- Carries nine air valves and a small receiver, 4 kg in all, so that they can be piped on the bench and put into a box as one unit.
- The box is 297 × 397 inside. A lock strike at the left of its mouth leaves 275 mm of width to pass.
- Datum: the box's middle, x right, y up. Four M8 screws at (±110, ±150), on 8 mm standoffs.
- An air inlet with a nut 35 mm across its corners comes through at (106, −108).
- Valve screws are M5 and reach 6 mm behind the valves. Places: (−114, −23), (−70, −23), (−119, 126), (59, 102), (−47, 24), (−9, 24), (15, 24), (53, 24), (−42, −34), (−14, −90), (17, −37), (67, −87), (−62, −121), (2, −153), (24, −121), (68, −153), (−114, 68), (−70, 36), (82, 69), (118, −69).
- Damp shop air; 60 a year.

The mouth of the box sets the width. At 270 mm the plate passes beside the lock strike with 5 mm to spare, then moves across to its screws. At 350 mm high it covers all the valves and leaves over 20 mm above and below for fingers and tubes.

For the thickness I look at the screws. They reach 6 mm behind the valves, so a 6.35 mm plate takes all of that as thread, and nothing sticks out at the back. Thinner sheet would need twenty nuts in an 8 mm gap. The valves' weight doesn't matter at this thickness.

It is laser-cut from S235, with the M5 holes tapped afterwards and zinc plating against the damp. Four 9 mm holes take the mounting screws. A 40 mm hole clears the inlet's nut by about 2.5 mm all round.

The model, in OpenSCAD:

```openscad
// Valve plate.

$fn = 96;

T6 = 6.35;
CLEAR_8 = 9;
BOX_SCREWS = [for (x = [-110, 110], y = [-150, 150]) [x, y]];
VALVE_PLATE = [270, 350];
CORNER = 8;
SUPPLY_AT = [106, -108];
INLET_HOLE = 40;
VALVE_SCREW_HOLE = 5;
BUNDLE_X = 100;

// name, middle, width and height
VALVES = [
    ["Filter regulator", [-92, -45], [56, 56]],
    ["Receiver", [-30, 114], [190, 36]],
    ["Empty regulator", [-28, 5], [50, 50]],
    ["Loaded regulator", [34, 5], [50, 50]],
    ["Selector valve", [-28, -62], [40, 68]],
    ["Main regulator", [42, -62], [62, 62]],
    ["Lowering valve", [-30, -137], [76, 44]],
    ["Release valve", [46, -137], [56, 44]],
    ["Restart valve", [-92, 52], [56, 44]],
    ["Valve island", [BUNDLE_X, 0], [48, 150]],
];
GAUGED = ["Filter regulator", "Empty regulator", "Loaded regulator"];

function is_gauged(name) = len([for (g = GAUGED) if (g == name) g]) > 0;

// The two screw holes of a valve, from its middle.
function valve_feet(valve) =
    let (w = valve[2][0], h = valve[2][1])
    [
        [6 - w / 2, h / 2 - 6],
        [w / 2 - 6, is_gauged(valve[0]) ? h / 2 - 6 : 6 - h / 2],
    ];

VALVE_HOLES = [for (valve = VALVES) for (foot = valve_feet(valve)) valve[1] + foot];

// Round holes, to subtract from a profile.
module holes(points, d) {
    for (p = points)
        translate(p) circle(d = d);
}

module rounded_rectangle(size, corner) {
    offset(r = corner)
        square([size[0] - 2 * corner, size[1] - 2 * corner], center = true);
}

module valve_plate() {
    linear_extrude(height = T6)
        difference() {
            rounded_rectangle(VALVE_PLATE, CORNER);
            holes(BOX_SCREWS, CLEAR_8);
            holes([SUPPLY_AT], INLET_HOLE);
            holes(VALVE_HOLES, VALVE_SCREW_HOLE);
        }
}

valve_plate();
```
